- Holds an M5 x 0.5 proximity switch in an adjustable holder, and covers the slot that the switch moves in.
- Datum: middle of the slot.
- Holder: track 26.5 x 7.5 mm with round ends, 5.25 mm deep. In its floor, a slot 12.5 x 5.5 mm with round ends.
- The switch sits up to 3.5 mm either side of the middle. The slot should stay covered at settings within 3 mm.
- A locknut outside pulls this piece against the track's floor; it must not turn with the switch.
- Coolant and fine chips; light clamping load.
- 1,200 a year.

A flat outline with one threaded hole suits laser cutting from 5 mm C45 plate. The hole is then drilled and tapped in a jig, and the piece is blackened.

The width of 7 mm leaves 0.5 mm in the track: it slides freely but can't turn while the switch is screwed in. Round ends match the track's.

The length comes from covering the slot. With the switch 3 mm off the middle, the far end of the slot is 6.25 + 3 = 9.25 mm away, and half the nut is 9.5 mm. At the last 3.5 mm setting a gap of 0.25 mm opens, which I accept.

At 5 mm thick it stays just under the track's depth and gives the 0.5 mm pitch thread ten turns, plenty for a switch that is trimmed by turning it.

CAD program (CadQuery, mm):

```python
"""Sliding nut."""

import cadquery as cq

SLIDER_L = 19
SLIDER_W = 7
SLIDER_T = 5
SENSOR_D = 5

nut = (
    cq.Workplane("XY")
    .slot2D(SLIDER_L, SLIDER_W)
    .circle(SENSOR_D / 2)
    .extrude(SLIDER_T)
)

result = nut
```
